Your part is the floor of a small gearbox, and it also holds the gearbox's front plate at its height. Datum: housing axis, z = 0 on the plate's underside.

- Below lies a flat steel plate with two pips, 1.5 across and 0.3 high, at radius 10, at 150° and 330°.
- Housing bore: 26.6.
- A rotor neck, 3 mm across, passes through the centre.
- Three 1 mm gear pins stand at (2.5, -4.6), (5.9, -0.3) and (5.3, 5.5). Their feet are riveted here, and nothing may project below.
- An output shaft's tail, 1.55 across, turns at (0, 8). Its shoulder rests at z = 1.0.
- A terminal block, 11.4 wide, rises through this level from y = -8.6 outward.
- The front plate's underside is at z = 6.5. It is 0.8 thick, with slots 1.1 × 2 at x = ±12.75, and is clamped down hard.

The air is damp. We build 2,000,000 a year.

One stamping can be both floor and spacer. I use 0.6 mm galvanised DX51D in a progressive die and bend two legs up from the sheet, so no separate pillars are needed.

The legs are 4 mm wide with shoulders at z = 6.5, where the front plate sits. Tips 1.7 wide pass into its slots and stop 0.1 below its face. The legs' outer corners lie at radius 13.2, 0.1 inside the housing.

In the bare sheet the bore for the shaft's tail would be only 0.6 mm long. A drawn collar 0.4 high makes that 1.0 and forms the thrust face at the height asked. Its bore is 1.6, for 0.05 of play.

The pin holes are countersunk to 1.5 from below, so the riveted feet end flush on the plate beneath. Holes of 1.6 take the pips, a 5.4 hole clears the rotor's neck, and the disc is cut off at y = -8.3 for the terminal block.

CAD program (CadQuery, mm):

```python
"""Gear plate."""

import math

import cadquery as cq

PUNCH_R = 0.4  # corners of stamped outlines
LEAD_IN = 0.2
CAN_D, CAN_H = 28, 19
CAN_T = 0.7
CAN_R = CAN_D / 2
FOIL_T = 0.1
FRONT_T = 0.8
POLE_T, POLE_D = 0.6, 26.5
BAY_H = 4.6
CUTOUT_Y = -8.3
PILOT_R = 10
PIP_ANGLE = 150
GEAR_PLATE_T, PINION_HOLE_D = 0.6, 5.4
LEG_X = 12.75  # middle of the legs and of their slots; the legs' corners keep 0.1 off the can
LEG_W, LEG_BEND, LEG_RELIEF_W = 4, 0.5, 0.8
LEG_TIP_W, LEG_TIP_H = 1.7, 0.7
TAIL_BORE, TAIL_COLLAR_H = 1.6, 0.4
PIP_HOLE_D = 1.6
PIN_D = 1
PIN_RIVET_D = 1.5
FIRST_AT = (2.5, -4.6)
SECOND_AT = (5.9, -0.3)
THIRD_AT = (5.3, 5.5)
OUTPUT_AT = (0, 8)
CAN_Z = FOIL_T
FACE_Z = CAN_Z + CAN_H
FRONT_Z = FACE_Z - FRONT_T
MIDDLE_Z = CAN_Z + CAN_T + BAY_H + POLE_T
BOBBIN_END = POLE_T + BAY_H
GEAR_PLATE_Z = MIDDLE_Z + BOBBIN_END + POLE_T
LEG_H = FRONT_Z - GEAR_PLATE_Z
GEAR_PINS = (FIRST_AT, SECOND_AT, THIRD_AT)


def bent_tab(thickness, radius, outline):
    """A tab that leaves the sheet along +x and bends up; outline: its shape along z."""
    outer = thickness + radius
    s = math.sqrt(0.5)
    bend = (
        cq.Workplane("XZ")
        .moveTo(0, 0)
        .threePointArc((outer * s, outer - outer * s), (outer, outer))
        .lineTo(radius, outer)
        .threePointArc((radius * s, outer - radius * s), (0, thickness))
        .close()
        .extrude(abs(outline[0][1]), both=True)
    )
    leg = (
        cq.Workplane("YZ", origin=(radius, 0, 0))
        .polyline([(y, outer + z) for z, y in outline])
        .close()
        .extrude(thickness)
    )
    return bend.union(leg)


PIN_RIVET_H = (PIN_RIVET_D - PIN_D) / 2
LEG_ROOT_X = LEG_X - GEAR_PLATE_T / 2 - LEG_BEND
LEG_NOTCH_X = LEG_ROOT_X - GEAR_PLATE_T


def leg_outline():
    """A leg along its length, from the end of its bend to its tip."""
    shoulder = LEG_H - GEAR_PLATE_T - LEG_BEND
    half = [(0, LEG_W / 2), (shoulder, LEG_W / 2), (shoulder, LEG_TIP_W / 2), (shoulder + LEG_TIP_H - LEAD_IN, LEG_TIP_W / 2),
            (shoulder + LEG_TIP_H, LEG_TIP_W / 2 - LEAD_IN)]
    return [(x, -y) for x, y in half] + half[::-1]


def flat_plate():
    """The flat part, as far as the legs' bends."""
    return (
        cq.Workplane("XY")
        .circle(POLE_D / 2)
        .extrude(GEAR_PLATE_T)
        .pushPoints([(0, CUTOUT_Y - CAN_R / 2)])
        .rect(CAN_D, CAN_R)
        .cutThruAll()
        .pushPoints([(-LEG_NOTCH_X - CAN_R / 2, 0), (LEG_NOTCH_X + CAN_R / 2, 0)])
        .rect(CAN_R, LEG_W + 2 * LEG_RELIEF_W)
        .cutThruAll()
        .edges("|Z")
        .fillet(PUNCH_R)
        .union(cq.Workplane("XY").rect(2 * LEG_ROOT_X, LEG_W).extrude(GEAR_PLATE_T))
    )


tab = bent_tab(GEAR_PLATE_T, LEG_BEND, leg_outline()).translate((LEG_ROOT_X, 0, 0))
rivet = cq.Solid.makeCone(PIN_RIVET_D / 2, PIN_D / 2, PIN_RIVET_H)
rivets = cq.Workplane("XY").pushPoints(GEAR_PINS).eachpoint(lambda loc: rivet.moved(loc))
collar = (
    cq.Workplane("XY")
    .center(*OUTPUT_AT)
    .circle((TAIL_BORE + GEAR_PLATE_T) / 2)
    .extrude(GEAR_PLATE_T + TAIL_COLLAR_H)
)

plate = (
    flat_plate()
    .union(tab)
    .union(tab.rotate((0, 0, 0), (0, 0, 1), 180))
    .cut(rivets)
    .union(collar)
    .pushPoints([(0, 0)])
    .circle(PINION_HOLE_D / 2)
    .cutThruAll()
    .pushPoints([OUTPUT_AT])
    .circle(TAIL_BORE / 2)
    .cutThruAll()
    .pushPoints(GEAR_PINS)
    .circle(PIN_D / 2)
    .cutThruAll()
    .polarArray(PILOT_R, PIP_ANGLE, 360, 2)
    .circle(PIP_HOLE_D / 2)
    .cutThruAll()
)

result = plate
```
